Please design the plate that carries the head's lift on the hull of a tracked mulcher. Two stand on each side of the hull, 82 mm apart, the inner one flat against the hull's side. The lift arms and a hydraulic cylinder work between them.

Take the arms' pivot as datum, x forward and z up. The pivot pin is 40 mm thick. The cylinder's pin, 30 mm, lies at x -80, z +220. Both pins run through both plates and must line up. A cross plate 12 mm thick joins the pair, from x -128 to -116 and z -50 to +262. Two ribs, also 12 mm thick, run forward from it between the plates to x -62, at z -42 and +135. A square tube through the hull has its front face at x -135, and nothing may reach behind that.

The cylinder pushes with up to 56 kN. With the thrust of the tracks, the pivot pin sees up to 66 kN. Each plate takes half. Expect mud and knocks; 600 a year.

Two pins, one above the other, call for a tall plate that is wide at the pivot and narrows toward the top. Laser-cut S355, 15 mm thick, suits welding to the hull.

The pins bear with 33,000 / (40 × 15) = 55 MPa at the pivot and 28,000 / (30 × 15) = 62 MPa at the cylinder, low enough for years of shocks. At least 38 mm of steel surrounds the pivot hole and 35 mm the upper one.

The rear edge is straight and stands at x -134, 1 mm clear of the square tube. That leaves 6 mm of plate behind the cross plate for a fillet weld. It is laid before the pair goes on the hull, where the tube stands 7 mm behind the cross plate and bars the torch. The front corners have radii of 45 and 50 mm, so that brush slides off.

Welding would pull separately cut holes out of line. Both are therefore cut to pin size, 40 and 30 mm, in a jig on the welded hull. The model shows them finished; the laser cuts them at 36 and 26 mm, to leave steel for this.

The model, in CadQuery:

```python
"""Lift cheek, drawn from the machine's origin: the arms' pivot lies at x 1130, z 280, and y 0 is the middle of the plate's thickness."""

import cadquery as cq

SIDE = "XZ"
LIFT_CYLINDER = dict(bore=63, rod=35, tube=75, pin=30, eye_w=35, neck=42, base=28, piston=105, gland=67, closed=456)  # only the pin's size is used here
LIFT_PIVOT = (1130, 280)
LIFT_ANCHOR = (1050, 500)
LIFT_T = 15
LIFT_PIN_D = 40
LIFT_CHEEK = [(996, 222, 8), (1190, 222, 50), (1190, 320, 50), (1095, 550, 45), (996, 550, 8)]

cheek = (
    cq.Workplane(SIDE)
    .polyline([(x, z) for x, z, _ in LIFT_CHEEK])
    .close()
    .pushPoints([LIFT_PIVOT])
    .circle(LIFT_PIN_D / 2)
    .pushPoints([LIFT_ANCHOR])
    .circle(LIFT_CYLINDER["pin"] / 2)
    .extrude(LIFT_T / 2, both=True)
)
for x, z, radius in LIFT_CHEEK:
    cheek = cheek.edges(cq.selectors.NearestToPointSelector((x, 0, z))).fillet(radius)

result = cheek
```
